Please design the cross member for the narrow ends of a welded machine cabinet. Each end has two, one on the floor plate and one under the deck, 625 mm higher. They tie two corner posts whose facing flats are 460 mm apart. The posts are 70 mm square steel tubes, with their long edges rounded to 10 mm.

Between the upper and lower members an opening 525 mm high must remain for a panel. The outer face lies flush with the posts, and the member may be as deep as they are. Nothing is screwed to it.

When the machine on top overruns into its stop, the frame racks and puts up to 320 N m of bending on each end of the member. It works in a press shop with oil mist, and is painted with the frame. We need 800 a year.

The two members share 625 − 525 = 100 mm of height, so each is 50 mm high. I take 50 × 50 mm square tube in S235, which welds readily to the posts. It is sawn square to 460 mm, with no end machining.

No screw needs thread depth in the wall, so 2.5 mm will do. The section modulus is about 6,700 mm³, and 320 N m gives about 48 MPa, a fifth of the steel's yield.

The posts close both ends when the tube is welded in. At the outer face their round edges fall away from the sawn end, by 3.4 mm at the inside of the tube's wall and 10 mm at its outside, so the weld there must be built up until it fills this groove. A 4.5 mm hole at mid-length, through one wall, lets the hot air out so that it doesn't blow through the last of the weld. It goes on the inside of the cabinet. The tube is otherwise symmetrical, so one piece serves all four places.

The part in FreeCAD (millimetres):

```python
"""Short rail."""

import FreeCAD as App
import Part
from FreeCAD import Vector

NEAR = Vector(0, -1, 0)
CAB_W = 300
POST = 70
RAIL = 50
SHORT_RAIL_WALL = 2.5
RAIL_R = 6
OPEN_W = CAB_W - POST


def square_bar(length, side, r):
    """A square bar along X, centred on the origin, with its long edges rounded by r."""
    bar = Part.makeBox(length, side, side, Vector(-length / 2, -side / 2, -side / 2))
    long_edges = [e for e in bar.Edges if e.BoundBox.XLength > length / 2]
    return bar.makeFillet(r, long_edges)


def square_tube(length, wall):
    outer = square_bar(length, RAIL, RAIL_R)
    inner = square_bar(length, RAIL - 2 * wall, RAIL_R - wall)
    return outer.cut(inner)


tube = square_tube(2 * OPEN_W, SHORT_RAIL_WALL)
vent = Part.makeCylinder(4.5 / 2, RAIL / 2, Vector(0, RAIL / 2, 0), NEAR)  # vent for welding

result = tube.cut(vent)
Part.show(result)
```
